Inside a small robot's hull, a power board and a computer need a common carrier that lifts out as one. 40 a year; dry, but shaken.

Datum: the hull's middle, x across, y aft, on the carrier's underside.
- It lies on two bulkheads with M3 threads at x ±31: one at y −148, one at y 14.
- Power board, 76 × 150, centred at y −66. Its posts screw into M3 clinch nuts (hole 4.2) at x ±33.5, y −136.5 and 4.5.
- Computer, 52 × 72 and 130 g, centred at y 47, with M3 threads in its base at x ±20, y 35 and 75.

Track motors run along both sides; stay within x ±41.

Everything lies on one level, so a flat sheet does the job without a bend. I cut it by laser from 2 mm 5052-H32 and tumble the edges; holes and outline come in one pass.

It is 78 mm wide, which leaves 5.5 mm from the clinch nuts' centres to the edge, and runs from y −153 to 84, just past the computer.

The computer overhangs the rear bulkhead. Its 1.3 N act 33 mm behind the screws, on a section of 78 × 2 mm: 43 N mm / 52 mm³ = 0.8 MPa. That leaves plenty for jolts, so no flange is needed.

Two windows of 48 × 54 mm under the power board save 27 g. The rear tray screws sit behind the board and beside the computer, where a key reaches them from above.

The model, in CadQuery:

```python
"""Tray. Carries power board and computer"""

import cadquery as cq

WHEELBASE = 420
AXLE_Y = WHEELBASE / 2
MOUNT_Y = 58
MOUNT_T = 8
TRAY_T = 2
TRAY_HALF = 39
TRAY_TO = 84
TRAY_SCREW_X = 31
SADDLE_Y = 14
TRAY_SCREW_Y = (-AXLE_Y + MOUNT_Y + MOUNT_T / 2, SADDLE_Y)
CLINCH_HOLE = 4.2
POWER_SIZE, POWER_Y = (76, 150), -66
BOARD_EDGE = 4.5
COMPUTER_Y = 47
COMPUTER_HOLES = [(x, y) for x in (-20, 20) for y in (-12, 28)]
METRIC = {3: (0.5, 3.4, 2.5, 5.5), 4: (0.7, 4.5, 3, 7), 5: (0.8, 5.5, 4, 8.5), 6: (1, 6.6, 5, 10), 8: (1.25, 9, 6, 13), 10: (1.5, 11, 8, 16), 12: (1.75, 13.5, 10, 18)}


def corners_of(half_x, half_y):
    return [(x, y) for x in (-half_x, half_x) for y in (-half_y, half_y)]


def board_holes(size):
    return corners_of(size[0] / 2 - BOARD_EDGE, size[1] / 2 - BOARD_EDGE)


def shifted(origin, points):
    return [(origin[0] + x, origin[1] + y) for x, y in points]


TRAY_SCREWS = [(x, y) for y in TRAY_SCREW_Y for x in (-TRAY_SCREW_X, TRAY_SCREW_X)]
POWER_POSTS = shifted((0, POWER_Y), board_holes(POWER_SIZE))
COMPUTER_SCREWS = shifted((0, COMPUTER_Y), COMPUTER_HOLES)

front = TRAY_SCREW_Y[0] - 5
windows = (
    cq.Workplane("XY")
    .pushPoints([(0, POWER_Y - 33), (0, POWER_Y + 33)])
    .rect(48, 54)
    .extrude(TRAY_T)
    .edges("|Z")
    .fillet(8)
)
tray = (
    cq.Workplane("XY")
    .center(0, (front + TRAY_TO) / 2)
    .rect(2 * TRAY_HALF, TRAY_TO - front)
    .extrude(TRAY_T)
    .edges("|Z")
    .fillet(3)
    .cut(windows)
    .faces(">Z")
    .workplane(origin=(0, 0, TRAY_T))
    .pushPoints(TRAY_SCREWS + COMPUTER_SCREWS)
    .hole(METRIC[3][1])
    .pushPoints(POWER_POSTS)
    .hole(CLINCH_HOLE)
)

result = tray
```
